A free-running roller presses 90 mm wide adhesive tape evenly on a flat seal, and this is the body beneath its rubber. It turns on two ball bearings, 8 x 16 x 5 mm, whose inner faces stand 90 mm apart against the shoulders of a fixed axle 10 mm across. The finished roller is 25 mm across and 100 mm long, with at least 2 mm of rubber that is bonded on and trimmed true afterwards. It presses with up to 70 N in normal work and 160 N in a fault, and should bend by less than 0.02 mm; 150 a year.

The shape is a tube with a bearing in each end, so I start from drawn aluminium tube, 20 mm outside and 14 mm inside. The outside needs no machining, because the rubber is trimmed true after bonding, and it leaves 2.5 mm for that rubber. The bore clears the axle by 2 mm all round.

Only the ends are bored: 15.986 mm across and 5 mm deep, a press fit for the bearings' outer rings. The steps left in the bore set them 90 mm apart, and a small chamfer starts each ring. The wall over the bearings is 2 mm.

For stiffness I take the worst case, 160 N in the middle of 95 mm. With a second moment of 5,970 mm⁴ the core bends by 0.007 mm and is stressed to under 7 MPa.

The model, in FreeCAD:

```python
"""Roller core."""

import FreeCAD as App
import Part
from FreeCAD import Vector

ROLLER_L = 100
CORE_D = 20


def turned(profile):
    """The solid of a profile of (radius, z) about z."""
    points = [Vector(r, 0, z) for r, z in profile]
    face = Part.Face(Part.makePolygon(points + points[:1]))
    return face.revolve(Vector(0, 0, 0), Vector(0, 0, 1), 360)


ROLLER_SEAT, CORE_SEAT_R = ROLLER_L / 2 - 5, 7.993  # 688, N7
CORE_PROFILE = [(8.3, -ROLLER_L / 2), (CORE_D / 2, -ROLLER_L / 2), (CORE_D / 2, ROLLER_L / 2), (8.3, ROLLER_L / 2), (CORE_SEAT_R, ROLLER_L / 2 - 0.3), (CORE_SEAT_R, ROLLER_SEAT),
                (7, ROLLER_SEAT), (7, -ROLLER_SEAT), (CORE_SEAT_R, -ROLLER_SEAT), (CORE_SEAT_R, 0.3 - ROLLER_L / 2)]

result = turned(CORE_PROFILE)
Part.show(result)
```
